Each end of a thrust leg has a universal joint, and this part is its fixed fork. The joint's centre lies 100 mm from a flat seat with a 25 mm locating hole, 10 deep, and four M12 screws on a rectangle of 44 × 72 mm, the 44 along the pin. A 30 mm pin turns in two flanged bushes, 34 outside and 16 long with flanges 2 thick, on either side of a block 51.8 wide. The leg's own fork crosses at right angles; it reaches 52 mm to each side of the centre, with ends of 22 mm radius, and must tilt 45 degrees each way. The leg pushes and pulls with 19.6 kN, at most 45. It works outdoors. Make 24 a year.

Block and two bush flanges take 55.8 mm, so the ears stand 56 apart and leave 0.2 of play. Tilted by 45 degrees, the leg's fork reaches 52 × 0.707 + 22 × 0.707 = 52.3 mm below the centre. The floor between the ears is therefore 56 deep.

Each ear is 24 thick and 48 wide round a 34 mm bore. Its outer corners are turned to 108 mm, just inside the foot's rim, which leaves 22 on average beside the bore. At 45 kN the metal beside the two bores carries 45,000 / (2 × 14 × 22) = 73 MPa. 42CrMo4 takes that easily, so the ears can stay narrow beside the moving fork.

Their thickness comes from bending. When the leg leans 45 degrees along the pin, one ear alone takes 45,000 × 0.707 = 31,800 N sideways, 56 mm from its root. An ear of 18 would bend with 31,800 × 56 / (48 × 18² / 6) = 687 MPa, and 42CrMo4 in a bar of this size yields at about 550. At 24 it is 31,800 × 56 / (48 × 24² / 6) = 386 MPa, or about 400 with the corners off. The inner root, which is pulled, has a 5 mm radius. It starts 23 from the centre, beside the leg's fork with its 22. At that lean the ear's outer corner reaches (52 + 24) × 0.707 = 53.7 mm up the leg, so the throat of the leg's fork must be deeper than that.

The foot is 110 in diameter and 44 thick, enough for M12 threads 24 deep. An 8 mm spigot drops into the locating hole and takes the side load off the screws.

Foot and spigot are turned on a round blank, then the ears are milled and bored in line, so the pin can't bind. The bushes go in from between the ears, where a lead-in on the outer faces wouldn't help. Each bore therefore has a 1.5 mm chamfer at its inner edge, which also clears the bend under the bush's flange. Paint keeps off the rain.

CAD program (FreeCAD, mm):

```python
"""Plate yoke. Stands on the base or hangs under the top plate; its foot lies toward +z."""

import math
import FreeCAD as App
import Part
from FreeCAD import Vector


def corners(x, y):
    return [(x, y), (-x, y), (-x, -y), (x, -y)]


PITCH = {3: 0.5, 4: 0.7, 5: 0.8, 6: 1, 8: 1.25, 10: 1.5, 12: 1.75, 16: 2, 20: 2.5}
DRILL_POINT = 140
PILOT = 0.06  # play of a spigot
EAR_GAP = 56
EAR_T = 24  # for the side load of a leaning leg
EAR_ROUND = 108  # the ears' outer corners are turned to this, just inside the foot's rim
ROOT_R = 5  # at the ears' inner roots
THROAT = 56
EAR_OUT = EAR_GAP / 2 + EAR_T
PLATE_EAR_R = 24
YOKE_D = 110
YOKE_H = 100
YOKE_SPIGOT = 25
YOKE_SPIGOT_H = 8
YOKE_BOLTS = corners(22, 36)
JOINT_BUSH = dict(outside=34, length=16, flange=42, wall=2)  # flanged composite bush 30 x 34 x 16


def turned(*points):
    """A turned piece through (diameter, z)."""
    section = [Vector(d / 2, 0, z) for d, z in points]
    face = Part.Face(Part.makePolygon(section + section[:1]))
    return face.revolve(Vector(0, 0, 0), Vector(0, 0, 1), 360)


def tap_drill(size):
    return round(size - PITCH[size] + 0.01, 1)


def tap_holes(shape, z, points, size, depth):
    """Tapped holes; a blind one is drilled three pitches deeper than its thread."""
    drill = tap_drill(size)
    bottom = depth + 3 * PITCH[size]
    tip = bottom + drill / 2 / math.tan(math.radians(DRILL_POINT / 2))
    cutter = turned((0, 0), (size, 0), (size, -depth), (drill, -depth), (drill, -bottom), (0, -tip))
    return shape.cut([cutter.translated(Vector(x, y, z)) for x, y in points])


def ear(radius, length):
    """The side view of an ear that reaches from the pin toward +z."""
    top_left, left = Vector(0, -radius, length), Vector(0, -radius, 0)
    right, top_right = Vector(0, radius, 0), Vector(0, radius, length)
    return Part.Face(Part.Wire([
        Part.LineSegment(top_left, left).toShape(),
        Part.Arc(left, Vector(0, 0, -radius), right).toShape(),
        Part.LineSegment(right, top_right).toShape(),
        Part.LineSegment(top_right, top_left).toShape(),
    ]))


def pin_bore(shape, d, out, lead_in=1.5):
    """Both ears bored in line, with a chamfer at each inner edge, where the bushes go in."""
    depth = out - EAR_GAP / 2 + 1
    cutters = []
    for side in (1, -1):
        cutter = turned((0, 0), (d + 2 * lead_in, 0), (d, lead_in), (d, depth), (0, depth))
        cutter.Placement = App.Placement(Vector(side * EAR_GAP / 2, 0, 0), App.Rotation(Vector(0, 1, 0), side * 90))
        cutters.append(cutter)
    return shape.cut(cutters)


spigot_d = YOKE_SPIGOT - PILOT
spigot_top = YOKE_H + YOKE_SPIGOT_H
YOKE_FOOT = [
    (YOKE_D, YOKE_H - 1), (YOKE_D - 2, YOKE_H),
    (spigot_d, YOKE_H), (spigot_d, spigot_top - 1), (spigot_d - 2, spigot_top), (0, spigot_top),
]

# ears
yoke = ear(PLATE_EAR_R, THROAT + ROOT_R).extrude(Vector(2 * EAR_OUT, 0, 0))
yoke.translate(Vector(-EAR_OUT, 0, 0))

# gap between the ears, rounded at their roots
gap = Part.makeBox(EAR_GAP, 2 * EAR_OUT, 2 * THROAT, Vector(-EAR_GAP / 2, -EAR_OUT, -THROAT))
roots = [e for e in gap.Edges
         if abs(e.CenterOfMass.z - THROAT) < 1e-4 and abs(abs(e.CenterOfMass.x) - EAR_GAP / 2) < 1e-4]
yoke = yoke.cut(gap.makeFillet(ROOT_R, roots))
yoke = yoke.common(Part.makeCylinder(EAR_ROUND / 2, 4 * THROAT, Vector(0, 0, -2 * THROAT)))

# foot with its spigot
foot = turned((0, THROAT), (YOKE_D - 1, THROAT), (YOKE_D, THROAT + 0.5), *YOKE_FOOT)
yoke = yoke.fuse(foot).removeSplitter()

yoke = pin_bore(yoke, JOINT_BUSH["outside"], EAR_OUT)
yoke = tap_holes(yoke, YOKE_H, YOKE_BOLTS, 12, 24)

result = yoke.removeSplitter()
Part.show(result)
```
